This is the front of a humanoid's lower leg, a white cover that has to take kicks. Both legs need one, so 2,000 a year.

Datum: the knee axis, x sideways, y to the back, z up.
- Two spacers in the shin have front faces at y = −15, z = −185 and −305. An M3 screw comes through each from behind, and also holds the calf cover.
- The calf cover meets you at y = 0. Half-widths there: 38 at z = −337, 48.5 at −245, 52 at −100, 53 at −45. Left and right calf covers are mirror images, each with a gate mark on one side of this seam, at z = −195.
- Inside, two drives 76 mm across lie crosswise at z = −133 and −237, on the plane y = 0. The plates that clamp them on both sides reach as far forward, y = −38, and out to x = ±30.5.
- A lever swings with the shin in front of the knee. It reaches y = −40 from z = −31 to 0; the eye at its top reaches y = −28 and ends at z = 51. Hide its lower part.
- The thigh cover has an arch before the knee: 52 mm wide up to z = −4, narrowing to 30 at z = 38. Beside the arch it ends in a round about the knee axis, 48 mm in radius and 100 mm wide. The knee bends 0 to 135°.
- The ankle draws the toes up by 58°. The shoe's upper edge then stands in front of you, at y = −43, z = −310.

Two legs share this part if it is symmetrical, so I make it so and pay for one mould. Its edge has a shallow relief on both sides, because the left and right calf covers have their gate marks on opposite sides.

It is a painted PC-ABS shell with a 2 mm wall, drawn forward. The front lies far enough out to clear the drives by 6 mm or more, and the front edges of their plates by some 4 mm, so a light kick bends the shell before it reaches them. Lower down it can't be fuller: with the toes fully up, the shoe's edge stops only about 1 mm in front of it.

Toward the knee the sides fall away, to leave the joint free. Only the middle rises, in a tapered peak that ends 32 mm above the knee axis, in front of the lever. At z = −5 the peak is about 45 mm wide and the arch 52, which leaves some 3.5 mm a side. Below z = −10 the peak's foot is wider than the arch, but there it lies over 6 mm in front of the thigh cover.

Two moulded tubes with M3 inserts stand on the spacers. The screws through the calf hold both covers, so no screw head shows in front.

CAD program (CadQuery, mm):

```python
"""Shin cover front."""

import math
import cadquery as cq

WALL = 2
DRAFT = 0.02  # growth of a moulded boss's diameter along it
INSERT_LENGTH = {2.5: 4, 3: 5, 4: 6}
SHIN_SPACERS = (-185, -305)
# z, x from and to, y from and to, fullness of the front and the back, y of the widest line
SHIN_ROWS = [(-337, -38, 38, -38, 34, 3, 3.6, 0), (-300, -42, 42, -43, 40, 3.2, 4.4, 0), (-245, -48.5, 48.5, -48, 42, 3.4, 5, 0), (-175, -50, 50, -51, 42, 3.2, 5, 0),
             (-100, -52, 52, -54, 44, 3, 5, 0), (-45, -53, 53, -56, 44, 2.8, 5, 0), (-10, -52, 52, -58, 44, 2.6, 5, 0), (10, -51, 51, -55.5, 44, 2.6, 5, 0), (36, -50, 50, -46, 44, 2.6, 5, 0)]
SHIN_EDGE = [(-110, 90), (-110, 12), (-42, -22), (0, -53), (30, -73), (30, 90)]
KNEE_PEAK = [(56, -44), (22, -6), (10, 32), (-10, 32), (-22, -6), (-56, -44)]
GATE_Z = -195  # gate of the rear cover
GATE_RELIEF = (0.25, 15)  # depth and length


def section(z, x0, x1, y0, y1, front, back, mid, draft=1):
    """Four curves round a row. With draft, both halves lean in from the widest line."""
    x, edges = (x0 + x1) / 2, []
    for side, y, fullness, way in ((x1, y1, back, 1), (x0, y1, back, -1), (x0, y0, front, 1), (x1, y0, front, -1)):
        k = (8 * 2 ** (-1 / fullness) - 4) / 3
        lean = math.copysign(math.tan(math.radians(draft)) * k * abs(y - mid), side - x)
        poles = [(side, mid), (side - lean, mid + k * (y - mid)), (x + k * (side - x), y), (x, y)][::way]
        edges.append(cq.Edge.makeBezier([cq.Vector(u, v, z) for u, v in poles]))
    return cq.Wire.assembleEdges(edges)


def even(rows, count):
    """Rows at even steps, on curves that pass through the given ones and never overshoot them."""
    steps = [math.hypot(b[0] - a[0], max(abs(v - u) for u, v in zip(a[1:5], b[1:5]))) for a, b in zip(rows, rows[1:])]
    rates = [[(v - u) / h for u, v in zip(a, b)] for a, b, h in zip(rows, rows[1:], steps)]
    slopes = [rates[0], *([2 * p * q / (p + q) if p * q > 0 else 0 for p, q in zip(a, b)] for a, b in zip(rates, rates[1:])), rates[-1]]
    out = []
    for i in range(count):
        s, k = i * sum(steps) / (count - 1), 0
        while k < len(steps) - 1 and s > steps[k]:
            s, k = s - steps[k], k + 1
        t, h = s / steps[k], steps[k]
        out.append([(1 + 2 * t) * (1 - t) ** 2 * a + t * (1 - t) ** 2 * h * p + t * t * (3 - 2 * t) * b + t * t * (t - 1) * h * q
                    for a, b, p, q in zip(rows[k], rows[k + 1], slopes[k], slopes[k + 1])])
    return out


def inset(rows, wall):
    """The rows of the room inside a wall, which runs past the open ends."""
    out = []
    for k, row in enumerate(rows):
        a, b, new = rows[max(k - 1, 0)], rows[min(k + 1, len(rows) - 1)], list(row)
        up = b[0] - a[0]
        for i in range(1, 5):
            new[i] += wall * math.hypot(b[i] - a[i], up) / up * (1 if i % 2 else -1)
        out.append(new)
    out[0][0] -= 0.2
    out[-1][0] += 0.2
    return out


def skin(rows, pitch=18):
    """A smooth solid along z through rows."""
    count = round((SHIN_ROWS[-1][0] - SHIN_ROWS[0][0]) / pitch)
    return cq.Workplane(obj=cq.Solid.makeLoft([section(*row) for row in even(rows, count)]))


def insert_boss(foot, m=3, length=88):
    """A moulded tube from the wall to foot, for an insert"""
    d, hole = 1.5 * m + 3, m + 1 + DRAFT * INSERT_LENGTH[m] / 3
    point, way = cq.Vector(*foot), cq.Vector(0, -1, 0)
    tube = cq.Solid.makeCone(d / 2, (d + DRAFT * length) / 2, length, point, way)
    bore = cq.Solid.makeCone(hole / 2, (hole - DRAFT * length) / 2, length, point, way)
    return cq.Workplane(obj=tube).cut(cq.Workplane(obj=bore))


outer = skin(SHIN_ROWS)
room = skin(inset(SHIN_ROWS, WALL))
for z in SHIN_SPACERS:
    room = room.cut(insert_boss((0, -15, z)), clean=False)

# The space beyond the seam, and a relief for the other half's gate
depth, length = GATE_RELIEF
beyond = (
    cq.Workplane()
    .box(600, 300, 2400, centered=(True, False, True))
    .union(
        cq.Workplane()
        .box(400, 1 + depth, length, centered=(True, False, True))
        .translate((0, -depth, GATE_Z))
    )
)

# The cover rises to a peak before the knee
peak = (
    cq.Workplane("XZ", origin=(0, -30, 0))
    .polyline(KNEE_PEAK)
    .close()
    .extrude(90)
    .edges("|Y").edges(">>Z[1]").fillet(22)
    .edges("|Y").edges(">Z").fillet(7)
)
edge = (
    cq.Workplane("YZ")
    .polyline(SHIN_EDGE)
    .close()
    .extrude(110, both=True)
    .edges(cq.selectors.NearestToPointSelector((0, -42, -22)))
    .fillet(40)
    .cut(peak)
)

result = outer.cut(beyond, clean=False).cut(room, clean=False).cut(edge, clean=False)
```
